- Carries a forearm rest on the end of a support tube, and lets a hand grip slide in and out to suit the arm.
- Datum: the support tube's axis, below the middle of the rest; x runs backward.
- Support tube: 35 in diameter, 31 bore, its front end at x = 28. It has 5.1 mm cross holes at x = 53.
- Grip tube: 30 in diameter, slides in from the front and on into the support tube. The patient's helper locks it by hand.
- A bought quick-release clasp does the locking: 36 bore, 13 wide.
- Rest: a curved pan of outer radius 91, its lowest line 23 above the axis, with M5 screws at x = −38 and x = 8.
- Load: 500 N downward, at worst at x = −72.
- Wiped with disinfectant. 200 a year.

Two tubes on one axis call for one bored block, milled from 6061, 144 mm long and 44 wide. From behind, a 35.1 mm bore takes 44 mm of the support tube, which is bonded and held by M5 screws in its cross holes. A 30.25 mm bore runs right through for the grip tube.

At the front a round nose of 36 mm, 13 long, fits the clasp. It is slit from below, for the lever to close it on the grip tube. Two M5 threads behind it take set screws beside that tube.

With the slit alone, the nose couldn't close far enough to lock the grip safely, because the block would hold its wall at the root. To take up the tube's play of 0.25 mm, the 2.9 mm wall would have to bend within 13 mm: 3 × 69,000 × 2.9 × 0.25 / (2 × 13²) = 444 MPa, and 6061-T6 yields at 276. So a saw cut 3 mm wide crosses the nose's lower half, against the block's face and up to the axis. The slit runs into this cut and leaves two free flaps, 10 mm long. Each bends as a quarter of a ring of 16.6 mm mean radius: 2 × 69,000 × 2.9 × 0.25 / (π × 16.6²) = 116 MPa, less than half of the yield stress.

The top is hollowed to the pan's radius of 91, so the pan lies on the block over its full width. Between the two bored ends the underside is cut away, which leaves a bridge 7 mm thick. With 500 N at the front end, its weakest place is at x = 17, just before it thickens toward the rear: 500 × 89 / 336 mm³ = 132 MPa, less than half of what 6061 bears.

The model, in CadQuery:

```python
"""Trough block."""

import cadquery as cq

HANDLE_D = 30
ARM_D = 35
ARM_X = (-562, -183)
ARM_PEG = 25
TROUGH_X, TROUGH_BLOCK_L, TROUGH_SEAT, TROUGH_SCREWS = -590, 144, 23, [(-38, 0), (8, 0)]
TROUGH_R = 89
TROUGH_PAN_T = 2
SOCKET_D = 36

half = TROUGH_BLOCK_L / 2
nose = -half - 13
pan_r = TROUGH_R + TROUGH_PAN_T

# Block with a rounded underside and a seat for the pan
block = (
    cq.Workplane("XY", origin=(0, 0, -23))
    .box(TROUGH_BLOCK_L, 44, TROUGH_SEAT + 3 + 23, centered=(True, True, False))
    .edges("|X and <Z")
    .fillet(14)
)
pan = (
    cq.Workplane("YZ", origin=(-half, 0, TROUGH_SEAT + pan_r))
    .circle(pan_r)
    .extrude(TROUGH_BLOCK_L)
)
socket = cq.Workplane("YZ", origin=(nose, 0, 0)).circle(SOCKET_D / 2).extrude(13)

# Window across the middle
window = (
    cq.Workplane("XY")
    .box(52, 44, 40)
    .edges("|Y and >Z")
    .fillet(8)
    .translate((-1, 0, -4))
)

# Bores that something fits into, with their lead-ins
handle_r = (HANDLE_D + 0.25) / 2
arm_r = (ARM_D + 0.1) / 2
arm_end = ARM_X[0] - TROUGH_X
bores = (
    cq.Workplane("XY")
    .polyline([
        (nose, 0),
        (nose, handle_r + 0.5),
        (nose + 0.5, handle_r),
        (arm_end, handle_r),
        (arm_end, arm_r),
        (half - 0.5, arm_r),
        (half, arm_r + 0.5),
        (half, 0),
    ])
    .close()
    .revolve(360, (0, 0, 0), (1, 0, 0))
)

# the clasp closes this slit
slit = cq.Workplane("XY", origin=(-half - 9, 0, -20)).slot2D(14 + 3.5, 3.5).extrude(20)
# it frees the nose's two flaps from the block
flap_cut = cq.Workplane("XY").box(3, 44, 20).translate((-half - 1.5, 0, -10))

# M5 threads at their major diameter
trough_screws = (
    cq.Workplane("XY", origin=(0, 0, TROUGH_SEAT + 1))
    .pushPoints(TROUGH_SCREWS)
    .circle(5 / 2)
    .extrude(-14)
)
side_screws = (
    cq.Workplane("XZ")
    .pushPoints([(-48, 0), (ARM_X[0] + ARM_PEG - TROUGH_X, 0)])
    .circle(5 / 2)
    .extrude(22, both=True)
)

result = (
    block.cut(pan)
    .union(socket)
    .cut(window)
    .cut(bores)
    .cut(slit)
    .cut(flap_cut)
    .cut(trough_screws)
    .cut(side_screws)
)
```
